Inductive sensors watch where the floating shaft of our vacuum pump is, at two heights. Each needs a smooth target that turns with the shaft at 30,000 rpm.

Take the end face of the neighbouring laminated journal as datum:
- Shaft: steel, 46 mm across, ground. At the upper place it has a shoulder 14 mm from the datum; the lower place has the same length of seat.
- Journal: 59.7 mm outside. The target continues it flush, because both are ground together on the shaft.
- Sensor: a fixed ring, bore 60.7 mm, covering 5 to 13 mm from the datum. It works by the change in its coils' inductance, over a gap of 0.5 mm.

The target must not creep or loosen at full speed or when the shaft warms up; any shift would read as a movement of the rotor. Surroundings: vacuum and dry nitrogen. Quantity: 800 a year, two in each pump.

An inductive sensor answers strongly to magnetic steel, so the target is a plain ring of 42CrMo4. It grows at the same rate as the steel shaft, so even warming does not loosen it.

The bore is ground to 45.94 mm, 0.06 mm under the shaft, and the ring is shrunk on. At full speed its rim moves at 0.02985 × 3,142 = 94 m/s. The stress is about 7,850 × 94² = 69 MPa, which opens the bore by some 69 / 210,000 × 23 = 0.008 mm in radius. Of the 0.03 mm fit, most remains. The fit itself stresses the ring by less than 0.06 / 46 × 210,000 = 274 MPa, which this steel bears.

At 14 mm long it fills the seat. Between its chamfers the surface reaches 4.5 mm past the sensor on one side and 0.5 mm on the other, so no edge comes under the sensor. The outside is 59.7 mm.

It is turned from tube. All edges have 0.5 mm chamfers, which also lead it onto the shaft.

The part in FreeCAD (millimetres):

```python
"""Target ring."""

import FreeCAD as App
import Part
from FreeCAD import Vector

EDGE = 0.5  # chamfer on turned edges
SHRINK = 0.03  # radial interference of the rings on the shaft; seats and bores are ground
UPPER_BEARING = (60, 85, 13)
TOUCH = 0.15  # play in the touchdown bearings
JOURNAL_R, SHAFT_R, TARGET_H = UPPER_BEARING[0] / 2 - TOUCH, 23, 14

piece = Part.makeCylinder(JOURNAL_R, TARGET_H).cut(Part.makeCylinder(SHAFT_R - SHRINK, TARGET_H))
piece = piece.makeChamfer(EDGE, [e for e in piece.Edges if isinstance(e.Curve, Part.Circle)])

result = piece
Part.show(result)
```
